An actuator's shaft is stopped by an arm that strikes two blocks, through rubber bonded to the arm. Datum: its front face, at the start of the shaft's flat.

- Shaft: 8 mm, with a flat 1 mm deep. A steel clamp plate, 18.4 × 5.5 mm, presses on the flat with two M3 screws 12.6 mm apart. The arm points away from the flat.
- The rubber is 13 mm long, centred 3.9 mm behind the datum, between 12 and 17.2 mm from the axis, with radial faces 13.5 degrees either side. It leaves room for 2.8 mm of metal and needs a grip beyond its bond.
- In front: a boss of 21 mm diameter, 0.3 mm away, on a wall 3.5 mm away.
- Behind: a 13 mm coupling from 5.7 mm, a wall from 11.1 mm.
- All round: a bore of 36.5 mm.
- The two blocks stand inside that bore and reach in to 12.2 mm from the axis; from 5.9 mm behind the datum, their feet reach in to 7.5 mm. The hub turns clear of both.
- Blows of 8.6 N m, at every stroke, both ways.
- 10,000 a year.

The blow puts 8,600 / 15 = 573 N on the arm's end, and only 2.8 mm of thickness is free there. That calls for toughened steel. A broad paddle across a thin arm is awkward to mill, so the lever is investment-cast in 42CrMo4; only the shaft's seat and the M3 holes are cut.

The hub is 5.5 mm thick, to fit between boss and coupling. The paddle is 13.6 mm long and starts 11.2 mm from the axis, outside the boss, so it can reach past it. The arm tapers from 7 mm to the paddle's 2.8 mm, with radii at each end. Plain bending there is 573 × 4.6 / (6.3 × 3.8² / 6), or about 175 MPa. The local peak, an estimated 280 MPa, needs a fatigue test.

The open side lies 0.6 mm below the shaft's flat, so the clamp plate presses on the shaft and not on the lever. A notch in each end of the paddle lets the rubber run through and lock.

CAD program (CadQuery, mm):

```python
"""Stopper lever. The shaft's flat stands proud of the open side, so that the clamp plate presses on it."""

import cadquery as cq

SIDES = (1, -1)  # either side of the shaft
M3 = 3
SHAFT_D = 8
FLAT_DEPTH = 1
FLAT_X = SHAFT_D / 2 - FLAT_DEPTH
LEVER_T, LEVER_W, LEVER_BACK, LEVER_CORNER, LEVER_BORE = 5.5, 18.4, 7.5, 2, 8.1
LEVER_SEAT_X = (LEVER_BORE - SHAFT_D) / 2  # the clamp draws the shaft against the back of the bore
CLAMP_GAP = 0.6
CLAMP_PITCH = 12.6
ARM_W, ARM_R, ARM_ROOT, ARM_BLEND = 7, 11.7, 3, 1  # the arm tapers from the hub into the paddle, with a radius at each end
PADDLE_T, PADDLE_L, PADDLE_R, PADDLE_FROM = 2.8, 13.6, (11.2, 17.7), -2.9  # the arm's broad end
PADDLE_ROOTS = (1, 2)  # radii from the arm's front and rear face into the paddle; the front one clears the body's boss
PADDLE_NOTCH_W, PADDLE_NOTCH_L = 2.5, 2  # the rubber runs through


def section(points):
    """A closed outline. A point's third number rounds that corner."""
    sketch = cq.Sketch().polygon([p[:2] for p in points + points[:1]])
    for x, y, radius in (p for p in points if len(p) == 3):
        sketch = sketch.reset().vertices(cq.selectors.NearestToPointSelector((x, y, 0))).fillet(radius)
    return sketch.reset()


def paddle():
    """The broad end of the lever's arm, with a notch in each edge."""
    return (
        cq.Workplane("XZ", origin=(-sum(PADDLE_R) / 2, 0, PADDLE_FROM + PADDLE_L / 2))
        .box(PADDLE_R[1] - PADDLE_R[0], PADDLE_L, LEVER_W)
        .rarray(1, PADDLE_L, 1, 2)
        .slot2D(2 * PADDLE_NOTCH_L, PADDLE_NOTCH_W, 90)
        .cutBlind(LEVER_W, both=True)
    )


drilled = True

face, heel = FLAT_X - CLAMP_GAP, -PADDLE_R[0]
side = [(face, LEVER_W / 2), (-LEVER_BACK, LEVER_W / 2, LEVER_CORNER), (-LEVER_BACK, ARM_W / 2, ARM_ROOT),
        (-ARM_R, PADDLE_T / 2, ARM_BLEND), (-PADDLE_R[1], PADDLE_T / 2)]
outline = section(side + [(x, -y, *radius) for x, y, *radius in side[::-1]])

lever = paddle().union(
    cq.Workplane("XY", origin=(heel, 0, 0)).box(face - heel, LEVER_W, LEVER_T, centered=(False, True, False))
)
for z, radius in zip((0, LEVER_T), PADDLE_ROOTS):
    lever = lever.edges("|Y").edges(cq.selectors.NearestToPointSelector((heel, 0, z))).fillet(radius)
lever = lever.intersect(
    cq.Workplane("XY", origin=(0, 0, -PADDLE_L)).placeSketch(outline).extrude(2 * PADDLE_L)
)
lever = lever.cut(cq.Workplane("XY", origin=(LEVER_SEAT_X, 0, 0)).circle(LEVER_BORE / 2).extrude(LEVER_T))
if drilled:
    lever = lever.cut(
        cq.Workplane("YZ", origin=(heel, 0, LEVER_T / 2))
        .pushPoints([(s * CLAMP_PITCH / 2, 0) for s in SIDES])
        .circle(M3 / 2)
        .extrude(face - heel)
    )

result = lever
```
